- Closes the lower front opening of a furnace power cabinet that is hosed down (IP65). Origin: middle of the opening, on the cabinet's front skin; x right, y up.
- A collar lines the opening: 820 x 745 mm outside, 3 mm thick, standing 17.5 mm proud of the skin. Foam, 14 mm wide and 8 mm thick, is squeezed to 5.5 mm between its edge and the door.
- Two hinge knuckles meet the door's right edge at x = 430, from y = -242 to -192 and from 208 to 258. It opens 110 degrees.
- Handle: 20 mm barrel at (-367, 55.5), M5 screws 35 and 115 mm below it. Its cam grips behind the skin, 28 mm from the door's front; the skin is 3 mm thick.
- A separate stiffening box is fitted behind, and a flat warning sign in front.
- One for each of 60 cabinets a year.

Water from a hose must not reach the foam directly, so this door laps over its collar like a lid. It is a tray of 860 x 785 mm, which overlaps the collar by 20 mm on every side.

The depths add up from the skin: 17.5 mm of collar, 5.5 mm of squeezed foam and 2 mm of sheet put the front at 25 mm. With the 3 mm skin that is the 28 mm that the handle's cam grips.

The flanges are 22 mm deep. They end 3 mm short of the skin and reach 14.5 mm behind the collar's edge, so a jet has to turn back on itself to find the seal. They also stiffen the door's edges and give the hinge knuckles a face to be welded to.

I use 2 mm DC01, which folds and welds well. At sixty a year, laser cutting and a press brake do the job without a press tool. The only holes are the handle's three.

The model, in CadQuery:

```python
"""Lower door. Origin: middle of its front face, 25 mm in front of the cabinet's skin; z points outward."""

import cadquery as cq

BODY_H = 1800
BASE_H = 75
MID_Z = BASE_H + BODY_H / 2
SHEET, BEND_R = 2, 2
DOOR_D = 22
TALL = (880, 1650)
SHORT = (860, 785)
LOWER_Z = MID_Z - (TALL[1] - SHORT[1]) / 2
LOWER_HANDLE = (-367, 598)
HANDLE_SCREWS = [(0, -35), (0, -115)]


def shifted(spots, by):
    return [(x + by[0], y + by[1]) for x, y in spots]


def folded(across, along, depth):
    """A sheet channel running along Y, with its outer face on z = 0 and a flange down each side."""
    base = cq.Workplane("XY", origin=(0, 0, -depth))
    outer = (
        base.box(across, along, depth, centered=(True, True, False))
        .edges("|Y and >Z")
        .fillet(BEND_R + SHEET)
    )
    inner = (
        base.box(across - 2 * SHEET, along, depth - SHEET, centered=(True, True, False))
        .edges("|Y and >Z")
        .fillet(BEND_R)
    )
    return outer.cut(inner)


def pan(size, depth):
    """A tray with its outer face on z = 0 and four flanges to z = -depth; the upright flanges lap the level ones."""
    # the corners are welded shut and dressed before coating; they are drawn as folded
    (w, h), bend = size, SHEET + BEND_R
    base = cq.Workplane("XY", origin=(0, 0, -depth))
    upright = base.rarray(w - SHEET, 1, 2, 1).box(
        SHEET, h, depth - bend, centered=(True, True, False)
    )
    level = base.rarray(1, h - SHEET, 1, 2).box(
        w - 2 * SHEET - 1, SHEET, depth - bend, centered=(True, True, False)
    )
    return (
        folded(w, h - 2 * bend, depth)
        .union(folded(h, w - 2 * bend, depth).rotate((0, 0, 0), (0, 0, 1), 90))
        .union(upright)
        .union(level)
    )


handle = (LOWER_HANDLE[0], LOWER_HANDLE[1] - LOWER_Z)

result = (
    pan(SHORT, DOOR_D)
    .faces(">Z")
    .workplane(origin=(0, 0, 0))
    .pushPoints([handle])
    .hole(20.5)
    .pushPoints(shifted(HANDLE_SCREWS, handle))
    .hole(5.5)
)
```
